Two identical levers turn the finger's pull on a pipette's ejector into a downward push on the comb that strips the tips. Positions are from the lever's stud, at rest.

- Stud: 3.5 mm across. Between its shoulder and the comb there is 2.15 mm for the lever.
- Input: a slide moves 9 mm heelward, rising at 19.5° to the sole. Its notch, in the lever's layer, is 5.2 mm wide and centred 2.35 mm toeward along the slide. Square to the slide, the notch runs from 8.5 to 14 mm above the stud, where it is closed.
- Output: a 3 mm hole in the 1.55 mm thick comb, 4.5 mm heelward and 2 mm above the stud. It must go down 4 mm. Nothing may stick out behind the comb.
- Load: up to 48 N at the comb, at worst nearly all on one lever.
- The joints are greased.
- Two per pipette, 4,000 a year.

Travel of 9 mm in and 4 mm out calls for a bell crank with unequal arms. The long arm is 11.3 mm and ends in a 5 mm round that rolls and slides in the notch. When it stands square to the slide, its top is 0.2 mm short of the notch's closed end. The short arm is 4.9 mm. It swings 24° to each side of level, so the comb drifts only 0.4 mm lengthwise.

At 48 N the torque is 235 N mm (48 x 4.9). The long arm therefore tapers from the hub outward. It sees about 22 MPa some 4 mm from the stud, where it is 4.7 mm wide and 1.9 mm thick. The comb's pin is 2.9 mm across and bends at about 17 MPa. Acetal yields at roughly 65 MPa.

The pin is moulded on. At 1.7 mm long it would end flush with the comb's far face only while the lever keeps 0.15 mm off the comb. The lever is 1.9 mm thick and can float in its 2.15 mm, so against the comb such a pin would stick out 0.15 mm behind. The pin is therefore 1.4 mm long. It always ends at least 0.15 mm inside the comb's far face, and still reaches at least 1.15 mm into the comb. The hub's 3.7 mm bore runs directly on the stud. One moulding thus does without separate pins or bushes, and fits both places.

The part in OpenSCAD (millimetres):

```openscad
// Crank. The trigger draws the long arm back, and the pin on the short one pushes the comb down.
// Drawn at rest from the stud's axis: x runs up from the sole, y toward the toe, and z from the face at the stud's shoulder toward the comb.

$fn = 96;
eps = 0.01;

LEAN = 19.5;
RECESS_FLOOR_N = 35.5;
PAD_N = [44.5, 54.3];
EJECT_STROKE = PAD_N[0] - RECESS_FLOOR_N;
COMB_STROKE = 4;
CRANK_Z = [-9.45, -7.55];
CRANK_LONG = 11.3;
CRANK_LEAN = 12;
CRANK_HUB = 6.6;
CRANK_TIP = 5;
CRANK_PIN = 3;
STUD_D = 3.5;
CRANK_SWING = CRANK_LEAN + asin(EJECT_STROKE / CRANK_LONG - sin(CRANK_LEAN));
CRANK_SHORT = COMB_STROKE / 2 / sin(CRANK_SWING / 2);
LONG_ARM = CRANK_LONG * [cos(LEAN + CRANK_LEAN), sin(LEAN + CRANK_LEAN)];
SHORT_ARM = CRANK_SHORT * [sin(CRANK_SWING / 2), -cos(CRANK_SWING / 2)];
COMB_T = 1.55;

thick = CRANK_Z[1] - CRANK_Z[0];

// A round of diameter d that runs from z0 up to z1.
module peg(x, y, d, z0, z1) {
    translate([x, y, z0]) cylinder(d = d, h = z1 - z0);
}

module outline() {
    difference() {
        union() {
            circle(d = CRANK_HUB);
            rotate(LEAN + CRANK_LEAN)
                polygon([[0, -3], [CRANK_LONG, -1.2], [CRANK_LONG, 1.2], [0, 3]]);
            hull() {
                circle(d = CRANK_PIN + 1.6);
                translate(SHORT_ARM) circle(d = CRANK_PIN + 1.6);
            }
            translate(LONG_ARM) circle(d = CRANK_TIP);
        }
        circle(r = STUD_D / 2 + 0.1);
    }
}

module crank() {
    linear_extrude(thick) outline();
    peg(SHORT_ARM[0], SHORT_ARM[1], CRANK_PIN - 0.1, thick - eps, thick + COMB_T - 0.15);  // ends inside the comb even when the lever lies against it
}

crank();
```
